The motor of a serving robot's drive wheel sits inside the wheel. This ring is the turning part between magnets and tyre.

Positions are from the wheel's middle plane:
- Magnet ring: 115.9 mm outside, 22 mm wide, centred on the middle plane, bonded in from the outer side. The ring must also close its magnetic circuit.
- Tyre: rubber, 150 mm outside and 40 mm wide, moulded onto the ring. It needs at least 8 mm of rubber.
- Two end covers: their flanges bear at 20 mm on each side, and spigots of 115.96 mm reach 2.5 mm in. Each is held by six M4 screws on a 124 mm circle.
- Loads: 7 N m of torque and 370 N on the tyre.
- The covers' bearings set the air gap, so both spigot seats must share one axis.
- Wet floors.
- 4,000 a year.

Low-carbon steel carries magnetic flux well and takes threads, so the ring is S235, turned and bored from thick tube. One bore size of 116 mm serves the magnets and both spigots. A rib of 113 mm inside splits this bore, so both sides of it are finished in one clamping, the far side with a back-boring tool that reaches through the rib. That keeps the seats on one axis; turning the ring round between them would not.

The outside is 132 mm. That leaves 9 mm of rubber and an 8 mm wall, with 2 mm of steel on each side of the M4 threads. The threads are 10 mm deep from both faces.

The magnets must stop at the right place while their adhesive sets. A rib 3 mm wide, standing 1.5 mm into the bore, ends 11 mm inboard of the middle plane, and the magnet ring is pushed against it. Torque goes from magnets to tyre through the ring and never loads the screws: 7 N m over the bonded surface is only 0.015 MPa.

Chamfers of 0.5 mm lead the spigots in. The steel is zinc plated, with the surfaces that must stay bare masked.

The part in CadQuery (millimetres):

```python
"""Rotor ring."""

import math
import cadquery as cq

SIDES = (-1, 1)
WHEEL_W = 40
ROTOR_D, ROTOR_BORE, ROTOR_SCREW_R, ROTOR_RIB = 132, 116, 62, (113, 3)  # the magnet ring stops on the rib
MAGNET_W = 22
ROTOR_SCREWS = [(ROTOR_SCREW_R * math.cos(k * math.pi / 3), ROTOR_SCREW_R * math.sin(k * math.pi / 3)) for k in range(6)]

ROTOR_TAP, ROTOR_DRILL = 10, 13

ring = (
    cq.Workplane("XY")
    .circle(ROTOR_D / 2)
    .circle(ROTOR_BORE / 2)
    .extrude(WHEEL_W / 2, both=True)
    .edges("%CIRCLE")
    .edges(cq.selectors.RadiusNthSelector(0))
    .chamfer(0.5)
)
rib = (
    cq.Workplane("XY")
    .workplane(offset=-MAGNET_W / 2)
    .circle(ROTOR_BORE / 2)
    .circle(ROTOR_RIB[0] / 2)
    .extrude(-ROTOR_RIB[1])
)
ring = ring.union(rib)

for s in SIDES:
    screws = cq.Workplane("XY", origin=(0, 0, s * WHEEL_W / 2)).pushPoints(ROTOR_SCREWS)
    ring = ring.cut(screws.circle(4 / 2).extrude(-s * ROTOR_TAP))  # M4
    ring = ring.cut(screws.circle(3.3 / 2).extrude(-s * ROTOR_DRILL))

result = ring
```
